Two upright cheeks hold the pilot's camera in the nose of a quadcopter; one design serves left and right. Datum: top of the floor plate for height, craft centre for x, nose toward -x, in mm.

1. The camera is 19 wide, with an M2 screw each side near x = -79, height 14. It must tilt and shift a little.
2. Columns stand outside the cheeks, their faces 12.5 from the centre line.
3. The floor has a slot 7.15 x 2.65, 2.5 deep, centred at x = -80.
4. The deck's underside is at height 25 and its front tips end at x = -82. It has grooves 2.65 wide and 1.2 deep, from x = -76.3 to -66.2 and from -47.3 to -41.2.
5. Cable ties pass under the deck between x = -64 and -49.
6. The cheek goes in by hand, stands alone until the deck is screwed on, then must not rattle.
7. It shields the lens in crashes.
8. Need: 6,000 a year.

Between camera and column there are 3 mm, and the slot and grooves are 2.65 mm wide. Carbon plate of 2.5 mm fits both and drops in by hand. Chamfers on both faces let one piece serve either side.

A tab 7 mm long and 2.3 mm deep locates the foot. Two keys, 1 mm high, enter the deck's grooves with 0.2 mm to spare, so the deck bears on the shoulder and not on them. That shoulder is at 25.05 mm, 0.05 mm over the gap, so the deck springs down on it and stops rattle. For that, the shoulder's height over the foot and the length of the columns under the deck must each hold within 0.02 mm: at worst 0.01 mm of the 0.05 is left. Round reliefs of 1.6 mm let the inside corners seat.

The heel's flat runs back to x = -71.9, about 2 mm behind the centre of mass, so the cheek stands unaided. A notch down to 22.5 mm leaves 2.5 mm for the ties.

The camera screw has a sloping slot, 5 x 2.2 mm. The plate reaches about 14 mm ahead of the slot's centre, as a guard for the lens.

The part in build123d (millimetres):

```python
"""Camera plate. Drawn lying flat: y is the height over the bottom plate."""

from build123d import *

PLATE_T = 2.5  # bottom, top and camera plates
BAY_H = 25  # between bottom plate and top plate
EDGE = 0.3  # chamfer round both faces
PLAY = 0.3  # between routed edges that must not bind
M2_HOLE = 2.2
CAMERA_SLOT, CAMERA_SLOT_AT, CAMERA_SLOT_ANGLE = 5, (-79, 14), -25
TAB_X, TAB_L, TAB_H, RELIEF_D = -80, 7, 2.3, 1.6  # the camera plate's lower tab
KEYS = [(-75, -67.5), (-46, -42.5)]  # from and to in x: two keys on its upper edge stand in blind grooves under the deck
KEY_H = 1
PINCH = 0.05  # its shoulder stands so much over the standoffs: the deck's tips spring down on it
CAMERA_H = BAY_H + PINCH
TIE_NOTCH, TIE_NOTCH_H = (-65, -47.5), 22.5  # in its upper edge: room for cable ties under the deck
BROW_X = -82  # the top plate's front tips
HORN_X = BROW_X - PLAY  # the camera plates' horns rise just ahead of them
CAMERA_FRONT = [(HORN_X, BAY_H + 3, 0.5), (-90, 21.5, 18), (-93, 15, 0.5), (-82.5, 9, 1.5), (-84, 3.5, 7), (-88, 0, 0.5)]
CAMERA_BACK = [(-70.5, 0, 0.5), (-76.5, 5, 4), (-73, 16, 3), (-46.5, 18.5, 2), (KEYS[1][1], 24, 2)]  # from its heel up to the rear key
KEY_TOP = BAY_H + KEY_H
CAMERA_TOP = [
    (KEYS[1][1], KEY_TOP, 0.5), (KEYS[1][0] + KEY_H / 2, KEY_TOP, 0.5), (TIE_NOTCH[1], TIE_NOTCH_H, 1), (TIE_NOTCH[0], TIE_NOTCH_H, 1),
    (KEYS[0][1] - KEY_H, KEY_TOP, 0.5), (KEYS[0][0] + KEY_H, KEY_TOP, 0.5), (KEYS[0][0], CAMERA_H, 1), (HORN_X, CAMERA_H, 0)]


def profile(*outlines):
    """A sketch of outlines with rounded corners."""
    with BuildSketch() as sketch:
        for corners in outlines:
            with BuildLine():
                FilletPolyline([c[:2] for c in corners], radius=[c[2] for c in corners], close=True)
            make_face()
    return sketch.sketch


def rim(part, face=-1):
    """The edges round the upper face of a plate."""
    return part.faces().sort_by(Axis.Z)[face].outer_wire().edges()


def rims(part):
    """The edges round both faces of a plate."""
    return rim(part, 0) + rim(part)


UP = (0, 0, 1)
CAMERA_OUTLINE = [
    *CAMERA_FRONT, (TAB_X - TAB_L / 2, 0, 0), (TAB_X - TAB_L / 2, -TAB_H, 0.5), (TAB_X + TAB_L / 2, -TAB_H, 0.5), (TAB_X + TAB_L / 2, 0, 0),
    *CAMERA_BACK, *CAMERA_TOP]

with BuildPart() as plate:
    extrude(profile(CAMERA_OUTLINE), PLATE_T, dir=UP)
    with BuildSketch():
        with Locations(CAMERA_SLOT_AT):
            SlotOverall(CAMERA_SLOT, M2_HOLE, rotation=CAMERA_SLOT_ANGLE)
        # Reliefs let the inside corners seat on the two plates
        with Locations((TAB_X, 0)), GridLocations(TAB_L + RELIEF_D, 0, 2, 1):
            Circle(RELIEF_D / 2)
        with Locations((HORN_X + RELIEF_D / 2, CAMERA_H)):
            Circle(RELIEF_D / 2)
    extrude(amount=PLATE_T, mode=Mode.SUBTRACT)
    chamfer(rims(plate), EDGE)

result = plate.part
```
